- Job: three slim uprights, 122 mm apart, hang a waiter robot's lower tray from a steel carrier above. They are in plain sight.
- Datum: robot centre on the floor, y rearward, z up; each hanger lies in its own y-z plane.
- Top: the carrier's flat underside at z 791, free from y -128 to -165.
- Bottom: two steel cross bearers join all three hangers at y -302 and -442, undersides at z 485.
- Brace: one more 10 mm steel rod is welded along the front of the middle hanger from z 528 to 552. It runs up and forward to the carrier's underside, where its foot is welded at y -275 to -303.
- Tray: 290 deep, y -227 to -517, floor at z 492. Its rim, 14 wide, has its underside at z 507. The tray mustn't slide off forward or backward, and lifts up, by at most 18 under the brace's end, to come out forward.
- Behind is the robot's skirt: its front lies at y -211 at z 480 and at y -120 at z 720. Stay clear of it under the tray's load.
- Load: the 49 N tray is shared, and a 150 N hand presses on the tray's front edge, perhaps right over one hanger.
- 450 a year.

One bent rod can be hook, upright, shelf and stop at once. It starts with a short foot welded under the carrier, leans forward by 12.5° along the skirt, about 10 mm clear of it at the bottom, and runs level under the tray. Then it turns up 25 mm at the front. That tip stands under the tray's rim, just ahead of its wall, and ends 2 mm below the rim. The upright stands about 2 mm behind the tray. So the tray can't slide either way, but a lift of 15 mm takes it over the tips, still below the brace, and it comes out forward.

The rod is 10 mm, bent on a radius of 15. An outer rod sees its largest moment at the top, the middle one just under the brace. At the tray's front a newton bends an outer rod by about 0.40 mm and the braced one by 0.15, so the middle rod takes nearly 60% of a load in the middle: 0.6 x (150 x 302 + 49 x 157) = 31.8 N m, which gives 324 MPa, close under the 355 at which S355 yields. With the hand right over an outer rod, that rod alone would see 150 x 359 + 0.2 x 49 x 214 = 55.9 N m, or 570 MPa, so it relies on the bearers to share the load. That calls for S355 rather than mild steel, and for a load test.

CAD program (CadQuery, mm):

```python
"""Hanger."""

import math
import cadquery as cq

TRAY_D = 290
TRAY_RIM = 14
LOWER_TRAY_Y = -372
LOWER_TRAY_Z = 492
CARRIER_T = 3
CARRIER_Z = 794
ROD_D = 10
ROD_BEND = 15
HANGER_TOP_Y = -158
HANGER_LEAN = 12.5
HANGER_FOOT = 28
TRAY_CATCH = 13
PAN_T = 3
PAD_H = 4


def tan(angle):
    return math.tan(math.radians(angle))


BEARER_Z = LOWER_TRAY_Z - PAD_H - PAN_T
ROD_TOP_Z, TINE_Z = CARRIER_Z - CARRIER_T - ROD_D / 2, BEARER_Z - ROD_D / 2


def hanger_y(z):
    return HANGER_TOP_Y - (ROD_TOP_Z - z) * tan(HANGER_LEAN)


def hanger_path():
    tip = LOWER_TRAY_Y - TRAY_D / 2 + TRAY_RIM - ROD_D / 2
    return [
        (0, HANGER_TOP_Y + HANGER_FOOT, ROD_TOP_Z),
        (0, HANGER_TOP_Y, ROD_TOP_Z),
        (0, hanger_y(TINE_Z), TINE_Z),
        (0, tip, TINE_Z),
        (0, tip, LOWER_TRAY_Z + TRAY_CATCH),
    ]


points = hanger_path()
path = cq.Wire.makePolygon([cq.Vector(*p) for p in points]).fillet(ROD_BEND)

result = cq.Workplane("XZ", origin=points[0]).circle(ROD_D / 2).sweep(cq.Workplane(obj=path))
```
